A survey helicopter carries kerosene in a tank on its left flank, at least 17 litres, placed so that burning it doesn't shift the balance fore and aft. From the mast axis at ground level, x forward and y left, the body's panel ends at y = 170 mm; four mounting lugs with 48 mm feet join the tank's inner side at x = ±130 mm, 610 and 720 mm up. A filler boss for a 50 mm hole sits at x = 55, y = 265, 835 mm up, tilted 55° outward, and an outlet boss for a 20 mm hole faces down at x = 20, y = 213, 457 mm up. Landing-gear tubes cross at x = ±230 mm, up to 438 mm high, and blades sweep above 900 mm; 24 are needed a year.

The tank must be hollow, seamless and proof against kerosene, and its lugs and bosses are welded on. Rotomoulded HDPE gives all that from a cheap tool, which suits 24 a year. Blow moulding would need a dearer one.

The body is about 580 mm long and centred within 8 mm of the mast, so the fuel burns off near the balance point. It is 115 mm wide, from y = 173 to 288 mm, and 426 mm high, and holds about 20 litres inside a 3 mm wall. The inner side is nearly flat where the lugs are welded.

Towards the bottom the tank narrows to a sump about 205 mm long round the outlet, so the last fuel gathers there. It ends 19 mm above the landing gear's tubes. Corners are well rounded, which helps the powder build an even wall. A recessed band wraps the corners, and a fine line runs along the flank. The two holes are cut in a jig after moulding.

CAD program (build123d, mm):

```python
"""Left tank."""

import functools
import math
from build123d import *

X, Y, Z = Vector(1, 0, 0), Vector(0, 1, 0), Vector(0, 0, 1)
UP = (Align.CENTER, Align.CENTER, Align.MIN)
SEAM_R = 4
SEAM_DEPTH = 0.9
TANK_LINE = ((-268, 605), (274, 546))
TANK_ROWS = [(457, 88, 240, 186, 14), (460, 98, 249, 177, 20), (468, 102, 253, 173, 24), (490, 104, 255, 173, 28), (503, 126, 260, 173, 36), (523, 200, 272, 173, 52),
             (545, 264, 283, 173, 66), (570, 288, 288, 173, 70), (596, 290, 288, 173, 70), (770, 290, 288, 173, 70), (806, 289, 284, 173, 68), (836, 278, 264, 173, 56),
             (862, 226, 245, 174, 40), (877, 155, 232, 179, 28), (883, 90, 220, 188, 14)]
TANK_DROOP = 24
SUMP_AHEAD = 8
TANK_WALL = 3
BAND_Z, BAND_DEPTH, BAND_X = (606, 760), 7, 145
FILLER_AT = (55, 264.8, 834.7)
FILLER_TILT = 55
FILLER_HOLE = 50
OUTLET_AT = (20, 213, 457)
OUTLET_HOLE = 20


def at(point, z=Z, x=None):
    """The place whose z and x axes point these ways."""
    z = Vector(z)
    return Location(Plane(Vector(point), x_dir=x or (X if abs(z.normalized().X) < 0.9 else Y), z_dir=z))


def holes(points, d, depth, along=-Z, lead=0.0):
    """Holes from these points; lead chamfers their mouths."""
    with Locations([at(point, along) for point in points]):
        Cylinder(d / 2, depth, align=UP, mode=Mode.SUBTRACT)
        if lead:
            Cone(d / 2 + lead, d / 2, lead, align=UP, mode=Mode.SUBTRACT)


def eased(rows, count):
    """So many rows, on curves that pass through the given ones and never overshoot them."""
    steps = [math.dist(a, b) ** 0.5 for a, b in zip(rows, rows[1:])]
    rates = [[(v - u) / h for u, v in zip(a, b)] for a, b, h in zip(rows, rows[1:], steps)]
    slopes = [rates[0], *([2 * p * q / (p + q) if p * q > 0 else 0 for p, q in zip(a, b)] for a, b in zip(rates, rates[1:])), rates[-1]]
    out = []
    for i in range(count):
        s, k = i * sum(steps) / (count - 1), 0
        while k < len(steps) - 1 and s > steps[k]:
            s, k = s - steps[k], k + 1
        t, h = s / steps[k], steps[k]
        out.append([(1 + 2 * t) * (1 - t) ** 2 * a + t * (1 - t) ** 2 * h * p + t * t * (3 - 2 * t) * b + t * t * (t - 1) * h * q for a, b, p, q in zip(rows[k], rows[k + 1], slopes[k], slopes[k + 1])])
    return out


def ramp(value, start, end):
    """0 before start, 1 beyond end, and a smooth step between."""
    t = min(max((value - start) / (end - start), 0), 1)
    return t * t * (3 - 2 * t)


def skin(grid, wall=0.0, closed=True, caps=(1, 1), bent=lambda point: point, ruled=False):
    """A solid through rows of points that run anticlockwise about the way the rows follow each other. With wall: the room inside it."""
    count, wires = len(grid[0]), []
    way = (grid[0][count // 3] - grid[0][0]).cross(grid[0][2 * count // 3] - grid[0][0]).normalized()
    for i, row in enumerate(grid):
        points = []
        for j, p in enumerate(row):
            before, after = (row[j - 1], row[(j + 1) % count]) if closed else (row[max(j - 1, 0)], row[min(j + 1, count - 1)])
            below, above = grid[max(i - 1, 0)][j], grid[min(i + 1, len(grid) - 1)][j]
            inward = (above - below).cross(after - before).normalized()
            if i in (0, len(grid) - 1):
                inward += way * ((caps[0] if i == 0 else -caps[1]) - inward.dot(way))
            points.append(bent(p + inward * wall))
        curve = Edge.make_spline(points, periodic=closed, parameters=list(range(count + closed)))
        wires.append(Wire([curve] if closed else [curve, Edge.make_line(points[-1], points[0])]))
    return Solid.make_loft(wires, ruled)


def band(z):
    """How deep the recessed band round the tank's corners lies at that height."""
    return BAND_DEPTH * ramp(z, BAND_Z[0] - 18, BAND_Z[0] + 18) * ramp(z, BAND_Z[1] + 12, BAND_Z[1] - 12)


@functools.cache
def tank_body(wall=0.0, ruled=False):
    grid, (low, *_), (high, *_) = [], TANK_ROWS[0], TANK_ROWS[-1]
    for z, half, outer, inner, corner in eased(TANK_ROWS, 56):
        back = min(18, corner)
        heel = back + 1.2 * (corner - back) * max(ramp(z, 580, 540), ramp(z, 820, 860))
        side = [((half - heel) * math.sin(k * math.pi / 14), inner) for k in range(6)]
        side += [(half - heel + heel * math.sin(a), inner + back - back * math.cos(a)) for a in (k * math.pi / 6 for k in range(4))]
        side += [(half - corner + corner * math.cos(a), inner + back + (outer - inner - back) * math.sin(a)) for a in (k * math.pi / 12 for k in range(1, 7))]
        side += [((half - corner) * k / 9, outer) for k in range(8, -1, -1)]
        edge = BAND_X + 0.15 * (z - sum(BAND_Z) / 2)
        side = [(x - band(z) / 2 * ramp(x, half - corner, half), y - band(z) * ramp(x, edge - 25, edge + 25) * ramp(y, inner + back, outer)) for x, y in side]
        droop, ahead = TANK_DROOP * ramp(z, low + 30, low + 100) * ramp(z, high, high - 200), SUMP_AHEAD * ramp(z, low + 100, low + 30)
        grid.append([Vector(x + ahead, y, z - droop * ramp(x, -200, 300)) for x, y in side + [(-x, y) for x, y in side[-2:0:-1]]])
    return skin(grid, wall, ruled=ruled)


def seam(body, line, wall=0.0):
    """The round bead that sinks a line into a shell's left flank, and runs out at both ends. With wall: into the room inside it."""
    (x0, z0), (x1, z1), sections = *line, []
    for t in ((1 - math.cos(k * math.pi / 24)) / 2 for k in range(25)):
        point, normal = max(body.find_intersection_points(Axis((x0 + (x1 - x0) * t, 0, z0 + (z1 - z0) * t), Y)), key=lambda hit: hit[0].Y)
        centre = point + normal * (SEAM_R + SEAM_DEPTH - 2 * SEAM_DEPTH * ramp(min(t, 1 - t), 0, 0.05))
        sections.append(Wire.make_circle(SEAM_R + wall, Plane(centre, x_dir=normal, z_dir=normal.cross(Z))))
    return Solid.make_loft(sections)


def seamed_tank(wall=0.0, ruled=False):
    return tank_body(wall, ruled) - seam(tank_body(), TANK_LINE, wall)


FILLER_WAY = Z.rotate(Axis.X, -FILLER_TILT)


@functools.cache
def make_left_tank():
    with BuildPart() as part:
        add(seamed_tank())
        add(seamed_tank(TANK_WALL), mode=Mode.SUBTRACT)
        holes([Vector(FILLER_AT) + FILLER_WAY * 5], FILLER_HOLE, 18, -FILLER_WAY)
        holes([Vector(OUTLET_AT) - Z * 2], OUTLET_HOLE, 10, Z)
    return part.part


result = make_left_tank()
```
